- Crosses a simulator cockpit in front of the driver. The two front lifting struts raise the cockpit by its ends, and the steering wheel stands on it.
- Datum: the line through both struts' ball centres, which are 1,091 mm apart.
- At each end a steel lug is welded on. The lugs' inner faces are 915 apart, 56 wide, and reach 106 above the datum. A nut and washer on the same face reach 19 above it and need spanner room.
- The cockpit's side frames end in 30 mm wide tubes, centred 215 either side of the middle. Their vertical end faces stand 25 ahead of the datum, from 40 to 80 above it.
- Load: 3.8 kN upwards at each ball centre, at peak, also while the struts pitch the cockpit by up to 19°.
- The driver's knees pass below. 120 a year.

Bending outside the side frames decides the section. Each ball centre is 546 from the middle and the frame's outer face is at 230, so the lever is 316 mm and the moment 3,800 × 0.316 = 1,200 N m.

A 50 × 50 × 3 tube in S235 has a section modulus of about 7,900 mm³ and sees 152 MPa while the cockpit is level. Pitched 19°, it bends towards a corner, which lies 30.4 mm from the axis instead of 25, and sees 185 MPa, still below the yield. A 40 × 40 × 3 tube would see about 250 MPa even while level, above its yield of 235.

The tube lies with its axis 65 mm above the ball centres. It then spans 40 to 90, so it covers the side frames' end faces and leaves 21 mm above the washer for a spanner. It lies directly over the ball line, so the lifting force does not twist it while the cockpit is level. Pitched 19°, its axis stands 21 mm aside and each strut twists it with 80 N m, which adds only 6 MPa of shear.

Both ends are sawn square at 915 mm and welded flat against the lugs. There are no holes to weaken the highly loaded part. The side frames' welds do lie where it bends most, and its fatigue life there has not been worked out.

The part in CadQuery (millimetres):

```python
"""Wheel beam. Origin: the middle of its left end, 65 above the datum; z runs along the tube to the right end, x to the rear and y down."""

import math
import cadquery as cq

ARM_ANGLES = (0, 120, 240)  # rear, right and left strut
STRUT_R = 630
STUD_REACH = 48
TUBE = 50
LUG_T = 40


def sin(degrees):
    return math.sin(math.radians(degrees))


BEAM_HALF = STRUT_R * sin(ARM_ANGLES[1]) - STUD_REACH - LUG_T
length = 2 * BEAM_HALF

w, h, wall, r = TUBE, TUBE, 3, 5
bore = (
    cq.Workplane("XY")
    .rect(w - 2 * wall, h - 2 * wall)
    .extrude(length)
    .edges("|Z")
    .fillet(r - wall)
)
result = (
    cq.Workplane("XY")
    .rect(w, h)
    .extrude(length)
    .edges("|Z")
    .fillet(r)
    .cut(bore)
)
```
